Closes the inner end of an elevator on an unmanned aircraft, and takes the control torque into its skins.

- Inside the skins, the elevator's section here is a round nose of radius 4.2 mm about the hinge axis, with straight faces that meet 44 mm behind it.
- A 4 mm nylon hinge tube runs along the axis and is bonded in.
- A 2 mm metal horn is bonded flat on the inboard face. If the servo stalls, it brings up to 1.34 N m.
- Foam is poured into the elevator from its other end, and must not leak past.
- Right and left elevators mirror each other; one piece should serve both.
- 80 a year.

I choose 3 mm plywood, cut by laser and varnished. It glues well to the ABS skins, the horn and the tube, and its edge is wide enough for the torque. The section encloses about 190 mm², so 1.34 N m makes a shear flow of 1,340 / (2 × 190) = 3.5 N/mm, or 1.2 MPa on the glued edge.

The outline lies 0.15 mm inside the skins for the glue. It does not run out to the trailing edge, where plywood would end in a splinter. It stops in a 1.1 mm radius, about 32 mm behind the hinge. The tube's hole is 4.1 mm and leaves 2 mm of wood round it. There is no other hole, but the rib alone would not keep the foam in: between its rounded end and the trailing edge the skins leave a wedge open, 12 mm long and 2.3 mm high at the rib. I have this wedge filled with thickened epoxy, over the rib's full 3 mm of thickness, once both skins are bonded on. It goes in from the elevator's inboard end, where the horn stops 18 mm behind the hinge and leaves the wedge in reach. The epoxy sets before the foam is poured, and so closes the way past the rib. The shape is symmetrical about its chord, so the same rib turned over fits the other side.

The part in CadQuery (millimetres):

```python
"""Elevator root rib."""

import cadquery as cq

GLUE = 0.15
PLY_T = 3
HALF_THICKNESS = (0, 1.19, 2.29, 3.26, 4.04, 4.64, 4.96, 4.98, 4.68, 4, 2.96, 1.58, 0)
SYMMETRIC = (HALF_THICKNESS, tuple(-h for h in HALF_THICKNESS))
LINK_T = 2


class Tail:
    foil = SYMMETRIC
    span = 465
    root = 207
    tip = 183
    sweep = 24
    hinge = 0.785
    flap = (46, 445)
    tube = 4
    gaps = (0.5, 1.2)


def row_at(rows, x):
    """The row of a table at x, on a curve that passes through all rows and never overshoots."""
    k = min(max(sum(r[0] <= x for r in rows) - 1, 0), len(rows) - 2)
    rate = lambda i: [(v - u) / (rows[i + 1][0] - rows[i][0]) for u, v in zip(rows[i], rows[i + 1])]
    slope = lambda i: [2 * p * q / (p + q) if p * q > 0 else 0 for p, q in zip(rate(max(i - 1, 0)), rate(min(i, len(rows) - 2)))]
    h = rows[k + 1][0] - rows[k][0]
    t = (x - rows[k][0]) / h
    return [(1 + 2 * t) * (1 - t) ** 2 * a + t * (1 - t) ** 2 * h * p + t * t * (3 - 2 * t) * b + t * t * (t - 1) * h * q
            for a, b, p, q in zip(rows[k], rows[k + 1], slope(k), slope(k + 1))]


def chord_at(panel, y):
    """Nose and chord of a panel at y."""
    return -panel.sweep * y / panel.span, panel.root + (panel.tip - panel.root) * y / panel.span


def foil_heights(panel, y, share):
    """Lower and upper inside height at a share of the chord."""
    rows = [(k / (len(panel.foil[0]) - 1), low, high) for k, (high, low) in enumerate(zip(*panel.foil))]
    return [h * chord_at(panel, y)[1] / 100 for h in row_at(rows, share ** 0.5)[1:]]


def mid_point(panel, y, share):
    nose, chord = chord_at(panel, y)
    return cq.Vector(nose - share * chord, y, sum(foil_heights(panel, y, share)) / 2)


def flap(panel):
    """A control surface: its length, and inside chord and nose radius at both ends."""
    ends, tails = ([mid_point(panel, y, share) for y in panel.flap] for share in (panel.hinge, 1))
    along = (ends[1] - ends[0]).normalized()
    up = (ends[0] - tails[0]).cross(along).normalized()
    # hinge frame: x forward, y outboard along the hinge
    at, length = cq.Plane(ends[0], along.cross(up), up), round((ends[1] - ends[0]).Length)
    a, b = (at.toLocalCoords(p) for p in tails)
    chords = [-(a.x + (b.x - a.x) * (y - a.y) / (b.y - a.y)) for y in (0, length)]
    low, high = foil_heights(panel, 0, panel.hinge)
    return length, chords, [c * (high - low) / 2 / (panel.root * (1 - panel.hinge)) * 0.98 for c in chords]


def flap_size(panel, y):
    length, chords, radii = flap(panel)
    return [a + (b - a) * y / length for a, b in (chords, radii)]


panel = Tail
y = panel.gaps[0] + LINK_T + PLY_T
t = PLY_T

c, r = flap_size(panel, y)
r, end = r - GLUE, 1.1  # thickened epoxy fills the wedge behind this round end before the foam is poured

profile = (
    cq.Sketch()
    .arc((0, 0), r, 0, 360)
    .arc((-c * (1 - (end + GLUE) / (r + GLUE)), 0), end, 0, 360)
    .hull()
    .reset()
    .circle(panel.tube / 2 + 0.05, mode="s")
)

result = cq.Workplane("XY").placeSketch(profile).extrude(t)
```
